For a brick-built robot hand we need a small vent to finish off pairs of studs on its armour.

Background sizes, from the foot of the first stud:
- Two studs, 4.84 mm across and 1.8 mm high, 8 mm apart. Five of the seventeen vents in a kit have only the first stud, and their other half overhangs.
- Neighbouring pieces may stand on the next studs all round, so it has a field of 16 x 8 mm.
- Its top must lie level with other tiles, 3.2 mm up.

It should read as a vent from arm's length, with real openings rather than printed lines, and have no stud on top. A fingertip presses it on with about 30 N over the whole face. It must then hold by friction and still come off by hand. It is used indoors. Seventeen go into each kit, 340,000 a year.

The openings must not cost the grip, so the layout starts from underneath. The tile is 15.8 x 7.8 mm with 1.5 mm walls. That leaves 4.8 mm between the long walls, which hold the 4.84 mm studs. A 3.2 mm peg between the studs holds them from the inside. A single stud is still gripped from four sides, by the long walls, an end wall and the peg.

Two slots go through the 1.2 mm roof, each 12.6 x 1.5 mm. They end at least 0.1 mm inside the walls, so the walls keep their full section. Between them stays a bar 1.5 mm wide. The peg props it in the middle, so its free spans are only 4.7 mm. If the bar takes a third of the push, 10 N, on one span, the moment is 10 x 4.7/8 = 5.9 N·mm and the stress 16 MPa, low for ABS.

Slots, studs' room and peg all run in the direction in which the mould opens. So this is an ABS moulding without side cores. Its mould must be a precise one, though: walls and peg grip the studs by only 0.04 mm. That takes a brick mould that holds 0.01 mm; from an ordinary one that holds 0.1 mm, some vents would fall off and others would jam.

The part in build123d (millimetres):

```python
"""Grille. A 1 x 2 tile with two slots along it, or a ladder with four across."""

import math
from functools import cache
from build123d import *

U = 8                                       # pitch of holes and studs
PLAY = 0.1                                  # each face stands back from the grid by this
DRAFT = 0.6
STUD, STUD_H, SOCKET = 4.84, 1.8, 4.8
PLATE_T, WALL, ROOF, TUBE_BORE = 3.2, 1.5, 1.2, 4.5
LEAD_IN = 0.3                               # chamfer on every stud
Z = Vector(0, 0, 1)
ON_FLOOR = (Align.CENTER, Align.CENTER, Align.MIN)


def grid(nx, ny=1):
    """Stud or hole centres of an nx by ny element, the first at the origin."""
    return [(i * U, j * U) for i in range(nx) for j in range(ny)]


def spun(profile):
    """A solid of revolution about z from (radius, z) corners."""
    with BuildPart() as body:
        with BuildSketch(Plane.XZ):
            Polygon(*profile, align=None)
        revolve(axis=Axis.Z)
    return body.part


def raised(sketch, high, angle=DRAFT):
    """A cornered sketch raised along z, with draft on its walls; it has its true size at z = 0."""
    with BuildPart() as body:
        extrude(sketch, high, dir=Z)
        draft(body.faces().filter_by(Axis.Z, reverse=True), Plane.XY, angle)
    return body.part


def stud_side(foot):
    """Half the outline of a stud that stands at the height `foot`, up to its top face."""
    return [(STUD / 2, foot), (STUD / 2, foot + STUD_H - LEAD_IN), (STUD / 2 - LEAD_IN, foot + STUD_H)]


@cache
def stud(root=0):
    """A stud on z = 0, whose shank goes on down by `root`."""
    return spun([(0, -root), (STUD / 2, -root), *stud_side(0)[1:], (0, STUD_H)])


def rectangle(nx, ny):
    return [(-U / 2, -U / 2), (nx * U - U / 2, -U / 2), (nx * U - U / 2, ny * U - U / 2), (-U / 2, ny * U - U / 2)]


def make_plate(nx, ny, studs=True, outline=None):
    """A plate, tile or wedge plate; studs: all, none, or a list. Walls and tubes underneath grip the studs of the next one."""
    with BuildSketch() as plan:
        Polygon(*(outline or rectangle(nx, ny)), align=None)
        offset(amount=-PLAY, kind=Kind.INTERSECTION)
    with BuildSketch() as room:
        add(plan.sketch)
        offset(amount=-WALL, kind=Kind.INTERSECTION)
    fits = lambda x, y, r: all(plan.sketch.faces()[0].is_inside((x + i * r, y + j * r, 0)) for i in (-1, 1) for j in (-1, 1))
    hollow = PLATE_T - ROOF
    with BuildPart() as plate:
        add(raised(plan.sketch, PLATE_T))
        extrude(room.sketch, hollow, dir=Z, mode=Mode.SUBTRACT)
        if ny > 1:
            with BuildSketch() as tube:
                Circle(U / math.sqrt(2) - SOCKET / 2)
                Circle(TUBE_BORE / 2, mode=Mode.SUBTRACT)
            with Locations(*[(x + U / 2, y + U / 2) for x, y in grid(nx - 1, ny - 1) if fits(x + U / 2, y + U / 2, 5)]):
                add(extrude(tube.sketch, hollow, mode=Mode.PRIVATE))
        elif nx > 1:
            with Locations(*[(x + U / 2, y) for x, y in grid(nx - 1)]):
                Cylinder((U - SOCKET) / 2, hollow, align=ON_FLOOR)
        if studs:
            with Locations(*[(x, y, PLATE_T) for x, y in (grid(nx, ny) if studs is True else studs) if fits(x, y, STUD / 2 + PLAY)]):
                add(stud())
    return plate.part


across = False

with BuildPart() as grille:
    add(make_plate(2, 1, False))
    with BuildSketch(Plane.XY.offset(PLATE_T)):
        with Locations((U / 2, 0)):
            with GridLocations(3.5, 3, *((4, 1) if across else (1, 2))):
                Rectangle(*((2.1, 4.6) if across else (12.6, 1.5)))
    extrude(amount=-ROOF, mode=Mode.SUBTRACT)

result = grille.part
```
